A gearmotor drives the robot's long screw through a toothed belt. We need its mount, inside the right end of the housing.

Origin is the screw's axis, x toward the front, z up. Four M5 pillars end at x = -138 and 22, z = 112 and 172. The motor's axis belongs at x = -62, z = 121.6, which makes 136.5 mm between axes, and must be adjustable by about 2 mm either way to tension the belt. The motor has a 25 mm centring boss and four M4 threads on a 32 mm circle; it weighs 0.64 kg, is 121 mm long and gives 0.6 N m on a pulley of 14.3 mm radius. Two cable clips with M5 screws need places at (-113, 172) and (2, 167). Below z = 95 the carriage passes. Build rate: 40 a year.

Everything attached lies in one plane, so a flat plate does the job. Laser cutting makes the outline, slots and boss hole from 5052 sheet in one pass; the motor's screw holes are then drilled.

The belt's working pull is only 0.6 / 0.0143 ≈ 42 N. A plate 5 mm thick on four pillars is ample for that and for the overhanging motor.

For tension the whole plate moves, not the motor in it. The four pillar holes are slots with 4 mm between centres, leaning 27° from the vertical, along the line from screw to motor. Sliding therefore changes the centre distance by 2 mm either way without twisting the belt. The motor keeps a close 25.1 mm hole for its boss.

The plate is 180 x 83 mm with 8 mm corners. Its lower edge, at z = 98, stays above the carriage's limit even with the plate slid fully down.

The model, in CadQuery:

```python
"""X motor plate.

Drawn in the housing's coordinates: the screw's axis, the brief's origin, is at x = -197, z = 43 here.
"""

import math
import cadquery as cq

CLEAR = {3: 3.4, 4: 4.5, 5: 5.5, 6: 6.6, 8: 9, 10: 11}  # ISO 273 medium
X_SCREW = (-197, 43)
X_CENTRES = 136.5
X_BELT_LEAN = 27
X_MOTOR_AT = (X_SCREW[0] - X_CENTRES * math.sin(math.radians(X_BELT_LEAN)), X_SCREW[1] + X_CENTRES * math.cos(math.radians(X_BELT_LEAN)))
X_MOTOR = dict(d=42, gear=36, can=67, encoder=18, boss=25, circle=32, screw=4, shaft=30)
PILLARS = [(x, z) for x in (-175, -335) for z in (155, 215)]
MOTOR_PLATE_T = 5
CLIP_D = {"sensor": 8, "lead": 6, "loom": 16, "left loom": 10}
LOOM_CLIP = (-310, 198.5)
MAINS_CLIP_X = -195


def clip_reach(kind):
    """From a clip's screw to its lead."""
    return CLIP_D[kind] / 2 + 8.5


LOOM_SCREWS = [(x, LOOM_CLIP[1] + clip_reach(kind)) for x, kind in ((LOOM_CLIP[0], "loom"), (MAINS_CLIP_X, "lead"))]

xs, zs = sorted({x for x, _ in PILLARS}), sorted({z for _, z in PILLARS})
x0, x1 = xs[0] - 10, xs[1] + 10
z0, z1 = zs[0] - 14, zs[1] + 9
bolt_pitch = X_MOTOR["circle"] / math.sqrt(2)

plate = (
    cq.Workplane("XZ")
    .moveTo((x0 + x1) / 2, (z0 + z1) / 2)
    .rect(x1 - x0, z1 - z0)
    .extrude(MOTOR_PLATE_T)
    .edges("|Y")
    .fillet(8)
    .pushPoints(PILLARS)
    .slot2D(4 + CLEAR[5], CLEAR[5], 90 + X_BELT_LEAN)  # to tighten the belt
    .cutBlind(MOTOR_PLATE_T)
    .moveTo(*X_MOTOR_AT)
    .circle((X_MOTOR["boss"] + 0.1) / 2)
    .cutBlind(MOTOR_PLATE_T)
    .moveTo(*X_MOTOR_AT)
    .rect(bolt_pitch, bolt_pitch, forConstruction=True)
    .vertices()
    .circle(CLEAR[4] / 2)
    .cutBlind(MOTOR_PLATE_T)
    .pushPoints(LOOM_SCREWS)
    .circle(CLEAR[5] / 2)
    .cutBlind(MOTOR_PLATE_T)
)

result = plate
```
